If a robot's elbow overruns its travel, a pin on the moving side must run into one of two polyurethane buffers on the arm, with up to 40 kN across it. The pin stands on an aluminium lug, 58 mm thick and 56 deep behind the seat, with its axis 27 mm from the lug's front face and 159 mm from the elbow axis. From the seat as zero, the buffers, 40 mm across, fill 14 to 44 mm, the last 3 mm of it sunk in the arm, whose own cast face begins at 41 mm; their middles lie on the same 159 mm radius, 16° beyond each end of the travel, and nothing may touch within it. 1,200 a year.

Bending at the seat decides the material. The head overlaps the buffer from 14 to 38 mm, so the force acts 26 mm out: 40 kN × 26 mm = 1,040 N m. On a 30 mm shank that is 1,040,000/2,660 = 390 N/mm². Plain structural steel would yield; 42CrMo4, ordered quenched and tempered, does not.

The head is 36 mm across. It meets a buffer when their middles are 38 mm apart, about 2° after the travel ends. At 38 mm long, it stays 3 mm clear of the arm.

The shank is 30.06 mm for a press fit in a 30 mm bore, and 42 mm long to spread the load in the soft aluminium. The head's shoulder sets the depth.

The pin is turned, parted off and blackened, with 1 mm chamfers.

The model, in CadQuery:

```python
"""Stop pin."""

import cadquery as cq

BUSH_GRIP = 0.06  # turned bushes in bored seats
STOP_PIN_HEAD = (36, 38)
STOP_PIN_SHANK = (30, 42)

edge = 1

head = (
    cq.Workplane("XY")
    .circle(STOP_PIN_HEAD[0] / 2)
    .extrude(STOP_PIN_HEAD[1])
    .edges("%CIRCLE")
    .chamfer(edge)
)

pin = (
    cq.Workplane("XY")
    .circle((STOP_PIN_SHANK[0] + BUSH_GRIP) / 2)
    .extrude(-STOP_PIN_SHANK[1])
    .faces("<Z")
    .edges()
    .chamfer(edge)
    .union(head)
)

result = pin
```
